Behind the head of a dispensing machine sit a servo motor and a circuit board. They need a cover for back and top. Two flat side sheets close the rest and must come off without disturbing it.

Measure back from the rear face of the upright plate, and up from the underside of the base plate. Both plates are 190 mm wide. The base plate is 12 thick and ends 228 back. The upright is 15 thick, in front of the datum, and its top is 366 up. The motor and its plugs reach 185 back and 192 up. The board lies close behind the upright, up to 329.

A 24 mm conduit leaves 68 mm left of centre and arches forward over the head. Air and a sensor lead leave upward, 45 right of centre and 48 back. As the head travels, a pail passes 262 back. Dusty workshop, 60 a year.

The hood carries the hoses and the side sheets do not. So it is one strip that runs up the back and over the top, as wide as the plates, and either side can come off by itself.

It is laser cut from 1.2 mm DC01 and bent twice, then powder coated. The back stands against the base plate's edge at 229 mm, which leaves over 30 mm to the passing pail. It rises to 267 mm, clear of the motor, then slopes forward to the flat top at 367 mm.

The slope is there for the conduit. It leaves square to the sheet, up and back, and can then arch forward in an easy curve. Both line holes are 30 mm, but their rubber grommets differ. The conduit has an open one, whose 26 mm bore it nearly fills. The 6 mm air tube and the 5 mm sensor lead would leave nine tenths of that bore open to falling dust. The top hole therefore takes a closed membrane grommet, pierced a little undersize for each line so that the rubber closes round it.

Four M4 screws hold it near the corners, two down into the upright's top edge and two into the back edge of the base plate. All four can be reached from outside.

CAD program (build123d, mm):

```python
"""Rear hood. z runs up from the underside of the base plate, y back from a line 88 behind the upright's rear face."""

import math
from functools import cache
from build123d import *

UP = (0, 0, 1)
DOWN = (0, 0, -1)
RIGHT = (1, 0, 0)
BACK = (0, 1, 0)


def pm(half, middle=0):
    return middle - half, middle + half


def grid(xs, ys):
    return [(x, y) for x in xs for y in ys]


def at(z, points):
    return [(x, y, z) for x, y in points]


CLEAR = {3: 3.4, 4: 4.5, 5: 5.5, 6: 6.6, 8: 9, 10: 11, 20: 21}
SKIN = 1.2  # sheet of all covers
GUIDE_20 = (20, 17.5, 44, 77.5, 30, 36, 32, 5)  # HGR20 with HGH20CA
RAIL_PAD = (25, 8)
PINION_Z = 597
COLUMN_T = 10
COLUMN_HIGH = 268
BEAM = (100, 150, 4)
BEAM_Z = PINION_Z + COLUMN_HIGH + 2 * COLUMN_T
BEAM_TOP = BEAM_Z + BEAM[1]
HEAD_HALF = 95
HEAD_TOP = 1440
CARRIAGE_Y = -(BEAM[0] / 2 + RAIL_PAD[1] + GUIDE_20[4])
CARRIAGE_T = 15
SADDLE_Z, SADDLE_T, SADDLE_REAR = BEAM_TOP + RAIL_PAD[1] + GUIDE_20[4], 12, 140
HOOD_SCREW_X = pm(86)
REAR_ROOF_Y = 55
REAR_EAVES = 1340
CONDUIT_X = -68
HOSE_WAY = (45, -40)  # takes a closed membrane grommet, pierced by the air tube and the sensor lead
HOSE_GROMMET = 30


def rectangle(x, y):
    """Corners, clockwise from the lower left."""
    return [(x[0], y[0]), (x[0], y[1]), (x[1], y[1]), (x[1], y[0])]


def plate(outline, t, corner=0, plane=Plane.XY, mode=Mode.ADD):
    with BuildSketch(plane) as sketch:
        Polygon(*outline, align=None)
        if corner:
            fillet(sketch.vertices(), corner)
    extrude(sketch.sketch, t, dir=plane.z_dir, mode=mode)


def turned(profile, points=((0, 0, 0),), way=UP, mode=Mode.ADD):
    """A profile of (radius, length) revolved about an axis that runs from each point along way."""
    with BuildSketch(Plane.XZ) as sketch:
        Polygon(*profile, align=None)
    body = revolve(sketch.sketch, Axis.Z, mode=Mode.PRIVATE)
    with Locations(*(Plane(point, z_dir=way).location for point in points)):
        add(body, mode=mode)


def bosses(d, points, length, way=UP, mode=Mode.ADD):
    turned(rectangle((0, d / 2), (0, length)), points, way, mode)


def holes(d, points, depth, way=UP):
    bosses(d, points, depth, way, Mode.SUBTRACT)


def fold(a, b, t, reach, angle=90, sheet=Plane.XY, flare=(0, 0)):
    """A flange on the edge from a to b of a sheet that lies to its right, with an inside radius of t. Gives the flange's plane."""
    start, end = sheet.from_local_coords(a), sheet.from_local_coords(b)
    width = (end - start).length
    edge = Plane(start, x_dir=end - start, z_dir=sheet.z_dir)
    hinge = Axis(start + edge.z_dir * (2 * t if angle > 0 else -t), edge.x_dir * math.copysign(1, angle))
    section = Face(Wire.make_polygon([start, end, end + edge.z_dir * t, start + edge.z_dir * t]))
    add(Solid.revolve(section, abs(angle), hinge))
    swing = Axis((0, 0, 0), hinge.direction)
    flange = Plane(hinge.position + (start - hinge.position).rotate(swing, abs(angle)), x_dir=edge.x_dir, z_dir=edge.z_dir.rotate(swing, abs(angle)))
    plate([(0, 0), (width, 0), (width + flare[1], reach), (-flare[0], reach)], t, plane=flange)
    return flange


def strip(profile, half, t):
    """A strip across x, bent along a profile of (y, z) and lying to its left."""
    legs = [Vector(b) - Vector(a) for a, b in zip(profile, profile[1:])]
    angles = [math.degrees(math.atan2(u.cross(v).Z, u.dot(v))) for u, v in zip(legs, legs[1:])]
    setbacks = [0, *((2 * t if a > 0 else t) * math.tan(math.radians(abs(a) / 2)) for a in angles), 0]
    flats = [leg.length - before - after for leg, before, after in zip(legs, setbacks, setbacks[1:])]
    sheet = Plane((0, *profile[0]), x_dir=RIGHT, z_dir=(0, -legs[0].Y, legs[0].X))
    plate(rectangle(pm(half), (0, flats[0])), t, plane=sheet)
    for angle, last, reach in zip(angles, flats, flats[1:]):
        flange = fold((-half, last), (half, last), t, reach, angle, sheet)
        sheet = Plane(flange.origin + flange.x_dir * half, x_dir=flange.x_dir, z_dir=flange.z_dir)


def rear_cover_profile():
    front, rear = CARRIAGE_Y - CARRIAGE_T + 0.5, SADDLE_REAR + SKIN
    return [(rear, 0.5), (rear, REAR_EAVES - SADDLE_Z), (REAR_ROOF_Y, HEAD_TOP - SADDLE_Z), (front, HEAD_TOP - SADDLE_Z), (front, 0.5)]


def hood_screws():
    return (at(HEAD_TOP - SADDLE_Z, grid(HOOD_SCREW_X, [CARRIAGE_Y - CARRIAGE_T / 2])), UP), (at(SADDLE_T / 2, grid(HOOD_SCREW_X, [SADDLE_REAR + SKIN])), BACK)


def conduit_way():
    low, high = (Vector(CONDUIT_X, *corner) for corner in rear_cover_profile()[1:3])
    return Plane((low + high) / 2, x_dir=high - low, z_dir=Vector(RIGHT).cross(high - low))


@cache
def make_rear_hood():
    with BuildPart() as part:
        strip(rear_cover_profile()[:-1], HEAD_HALF, SKIN)
        for points, way in hood_screws():
            holes(CLEAR[4], points, -SKIN, way)
        holes(HOSE_GROMMET, at(HEAD_TOP - SADDLE_Z, [HOSE_WAY]), SKIN, DOWN)
        holes(HOSE_GROMMET, [conduit_way().origin], SKIN, conduit_way().z_dir)
    return part.part


result = make_rear_hood()
```
